Wheel centre for a small indoor robot, 8,000 a year. The datum is the tyre's inner face, with distances outward.

The soft tyre is 10 mm wide. Inside it has a 29.2 mm seat from 1.2 to 8 mm, with a 1.5 mm corner radius at the outer end. A bead of 27.6 mm bore lies inboard of the seat, and a sidewall with a 20.7 mm opening lies outboard. The tyre should be held by its own stretch.

The steel axle ends in a hexagon, 2.5 mm across flats and 6.5 mm long, which starts at the datum. Its pointed end face is 2.2 mm across.

The wheel must carry 54 mN m, stay on in use, and pull off by hand. A child may push it inward with 50 N. Nothing may stand out beyond the tyre.

The hub has to grip a hexagon again and again, so it is moulded in PP, which gives without cracking. The socket is 2.4 mm across flats, 0.1 mm under the axle, with a lead-in at its mouth. It stands in a 6 mm boss that leaves 1.6 mm of wall at the corners.

A 50 N push lands on the socket's floor, over the axle's 2.2 mm end face: 50 / 3.8 mm² = 13 MPa, which PP bears for a short time. The dome outside makes that floor 2.6 mm thick. Its top is at 9.1 mm, 0.9 mm inside the tyre's face.

The rim is 30 mm across, so the tyre is stretched by 0.8 mm, and it is rounded to suit the tyre's corner. A 21.5 mm lip fills the sidewall's opening. Walls are 1.4 mm, and six 0.9 mm ribs tie rim and boss together. The mould's gate is on the rim, where the tyre hides it.

CAD program (CadQuery, mm):

```python
"""Hub. Dished wheel centre with a dome, ribbed inside; in the tyre's frame."""

import math
import cadquery as cq

DRAFT = 1
LEAD_IN = 0.3
TYRE_W = 10
TYRE_MOUTH_D = 21.5
RIM_D = 30
RIM_R = 1.5
BEAD_W = 1.2
SIDEWALL = 2
HUB_WALL, HUB_BOSS_D, HUB_RIBS, HUB_RIB = 1.4, 6, 6, 0.9
DISH_D, DISH_Z, DOME_D, DOME_Z = 17.5, 7.1, 11, 9.1
AXLE_IN_HUB = 6.5
AXLE_HEX, HEX_GRIP = 2.5, 0.1  # the wheel is driven by a hexagon, and pulls off it for service

rim, lip, face_z = RIM_D / 2, TYRE_MOUTH_D / 2, TYRE_W - SIDEWALL
back_z, boss = DISH_Z - HUB_WALL, HUB_BOSS_D / 2
lean = (face_z - BEAD_W) * math.tan(math.radians(DRAFT))

# the dome is level at its top
dome_h = DOME_Z - DISH_Z
dome_r = ((DOME_D / 2) ** 2 + dome_h**2) / (2 * dome_h)
half = math.atan2(dome_h, DOME_D / 2)
dome_mid = (dome_r * math.sin(half), DOME_Z - dome_r * (1 - math.cos(half)))

hub = (
    cq.Workplane("XZ")
    .polyline([
        (0, back_z + 1), (boss + lean, back_z + 1), (boss + lean + 1, back_z), (DISH_D / 2 + 1, back_z), (lip, face_z - HUB_WALL),
        (rim - HUB_WALL - lean, face_z - HUB_WALL), (rim - HUB_WALL, BEAD_W), (rim, BEAD_W), (rim - lean * 0.7, face_z), (lip, face_z),
        (lip - 0.05, DOME_Z), (lip - 1.2, DOME_Z), (DISH_D / 2, DISH_Z), (DOME_D / 2, DISH_Z),
    ])
    .threePointArc(dome_mid, (0, DOME_Z))
    .close()
    .revolve(360, (0, 0), (0, 1))
    .edges(cq.selectors.RadiusNthSelector(-2))  # the rim's outer edge at the face
    .fillet(RIM_R)
)

# a drafted round boss, with its diameter at the free end
boss_root = boss + DISH_Z * math.tan(math.radians(DRAFT))
hub = hub.union(cq.Workplane(obj=cq.Solid.makeCone(boss, boss_root, DISH_Z)))

ribs = (
    cq.Workplane("XY", origin=(0, 0, DISH_Z / 2))
    .polarArray((rim - HUB_WALL / 2 + boss - 1) / 2, 0, 360, HUB_RIBS)
    .rect(rim - HUB_WALL / 2 - boss + 0.6, HUB_RIB)
    .extrude(DISH_Z / 2 - 0.2, taper=-DRAFT)
)
hub = hub.union(ribs)

# the hexagon has its corners on y and its flats across x
hex_r = (AXLE_HEX - HEX_GRIP) / 2 / math.cos(math.radians(30))
corners = [math.radians(30 + 60 * i) for i in range(6)]
axle = (
    cq.Workplane("XY")
    .polyline([(hex_r * math.cos(a), hex_r * math.sin(a)) for a in corners])
    .close()
    .extrude(AXLE_IN_HUB)
)
hub = hub.cut(axle).faces("<Z").edges("%LINE").chamfer(LEAD_IN)

result = hub
```
